A small servo opens the seed gate of a drone's spreader through this gear, once or twice a flight, in dust and grit. The gate is an acetal gear of 53 teeth, module 2.5, 20 degrees, 3 mm thick, with its axis 90 mm from the servo's; it turns 60 degrees, and the servo can turn 180 and gives 2.5 N m. The gear sits on the servo's disc horn, whose face is 0.3 mm above the gate's underside and has four M3 threads on a 14 mm circle round a 6 mm shaft, and a wall stands 28 mm from the servo's axis. We build 1,000 spreaders a year.

Centre distance and module settle the teeth: 2 x 90 / 2.5 - 53 = 19. The gate's 60 degrees then take 167 of the servo's 180, and the 52.5 mm tip circle clears the wall.

Full servo torque puts 2.5 / 0.02375 = 105 N on a tooth. The gears overlap by 2.7 mm in height, so the root sees about 50 MPa. Glass-filled nylon stands that for so few movements. Its fibres scour acetal, but at one or two openings a flight the wear stays small. Sharp corners between the teeth and the root circle would raise the stress there by half or more and could start cracks. So each root has a 0.6 mm radius: that keeps the peak to about 70 MPa, which the nylon stands, and stays within the 0.625 mm of clearance at the tips of the gate's teeth. I mould the gear 3 mm thick, with its teeth 0.15 mm thin to leave backlash for shrinkage and grit.

The teeth go all the way round. Since 19 doesn't divide by four, each quarter turn on the horn shifts the mesh by a quarter of a tooth, which helps to set the gate's shut position.

A 6.1 mm bore centres it on the shaft and four 3.2 mm holes take the screws. The mark left by the mould's inlet goes on the free upper face.

The model, in FreeCAD:

```python
"""Pinion."""

import math

import FreeCAD as App
import Part
from FreeCAD import Vector

FLOOR = 3
MODULE = 2.5
PINION_TEETH = 19
ROOT_FILLET = 0.6  # within the 0.625 of clearance at the tips of the gate's teeth
HORN_PCD = 14


def polar(r, degrees):
    return Vector(r * math.cos(math.radians(degrees)), r * math.sin(math.radians(degrees)), 0)


def circle_of(r, count, start=0):
    return [polar(r, start + 360 * k / count) for k in range(count)]


def rounds(d, start, end, centres=(Vector(0, 0, 0),)):
    """Cylinders that stand on a plane."""
    return [Part.makeCylinder(d / 2, end - start, c + Vector(0, 0, start)) for c in centres]


def gear(teeth, angles, height):
    """The root circle with an involute tooth at each angle: 20 degrees, 0.15 of backlash."""
    pitch = MODULE * teeth / 2
    base, root, tip = pitch * math.cos(math.radians(20)), pitch - 1.25 * MODULE, pitch + MODULE

    def half_angle(r):
        involute = [math.tan(a) - a for a in (math.radians(20), math.acos(min(base / r, 1)))]
        return math.degrees((math.pi * MODULE / 2 - 0.15) / (2 * pitch) + involute[0] - involute[1])

    right, left = [[polar(r, side * half_angle(r)) for r in (root - 0.2, pitch, tip)] for side in (-1, 1)]
    outline = Part.Wire([
        Part.Arc(*right).toShape(),
        Part.LineSegment(right[2], left[2]).toShape(),
        Part.Arc(left[2], left[1], left[0]).toShape(),
        Part.LineSegment(left[0], right[0]).toShape(),
    ])
    tooth = Part.Face(outline).extrude(Vector(0, 0, height))
    disc = Part.makeCylinder(root, height)
    return disc.multiFuse(
        [tooth.rotated(Vector(0, 0, 0), Vector(0, 0, 1), angle) for angle in angles]
    ).removeSplitter()


HORN_SCREWS = circle_of(HORN_PCD / 2, 4)

part = gear(PINION_TEETH, [k * 360 / PINION_TEETH for k in range(PINION_TEETH)], FLOOR)
# Of the upright edges, those inside the pitch circle are the teeth's roots
roots = [
    e for e in part.Edges
    if e.BoundBox.ZLength > FLOOR / 2
    and math.hypot(e.CenterOfMass.x, e.CenterOfMass.y) < MODULE * PINION_TEETH / 2
]
part = part.makeFillet(ROOT_FILLET, roots)
part = part.cut(rounds(6.1, 0, FLOOR) + rounds(3.2, 0, FLOOR, HORN_SCREWS))

result = part
Part.show(result)
```
